A welded steel kiosk frame stands on legs of 40 × 40 × 2 mm square tube, and each leg needs an end piece that joins it to a levelling castor. The castor has an M12 stud, 15 mm long, on the leg's axis, and bears with a flat collar of 56 mm diameter; its wheel stands 34 mm beside that axis, and its levelling foot 16 mm. The frame is rolled into place and then stands for years on a floor that is wiped wet. The kiosk weighs up to 800 kg and may rest on only four of its feet for a moment, so one leg carries 2 kN, and 220 pieces are needed a year.

The piece must close the tube, offer a thread and pass 2 kN on. A flat plate of S235 does all three: laser-cut, tapped M12, welded to the leg and powder coated with the frame, with a plug in its thread to keep the powder out.

It is 48 mm square, so it stands 4 mm proud of the tube on every side and leaves a ledge for the fillet weld. The corners are rounded by 4 mm. At 12 mm thick it gives the stud a full diameter of thread, and the stud's last 3 mm end in the hollow tube.

The weight does not hang on the thread. The castor's collar reaches 28 mm from the axis and the tube's walls lie within that, so the force goes through the plate into about 300 mm² of wall: 2,000 / 300 = 7 MPa.

It also bends the leg, as it comes in beside the axis. Across its corners, its weakest way, the tube has a section modulus of 2,600 mm³. On the wheel, 2,000 × 34 / 2,600 = 26 MPa are added, 33 MPa in all; on the foot, 2,000 × 16 / 2,600 = 12 MPa, 19 MPa in all. S235 yields at 235 MPa.

The foot stands within the plate's edge, 24 mm from the axis, so the stud is not pulled. The wheel stands outside it, and while the kiosk rolls the thread must hold 2,000 × (34 − 24) / 24 = 830 N. That is 10 MPa in the stud's 84 mm², which is little for an M12.

CAD program (CadQuery, mm):

```python
"""Foot plate."""

import cadquery as cq

RAIL = 40
FOOT_PLATE_T = 12

half = RAIL / 2 + 4

result = (
    cq.Workplane("XY")
    .rect(2 * half, 2 * half)
    .extrude(FOOT_PLATE_T)
    .edges("|Z")
    .fillet(4)
    .faces(">Z")
    .workplane(origin=(0, 0, FOOT_PLATE_T))
    .hole(12)
)
```
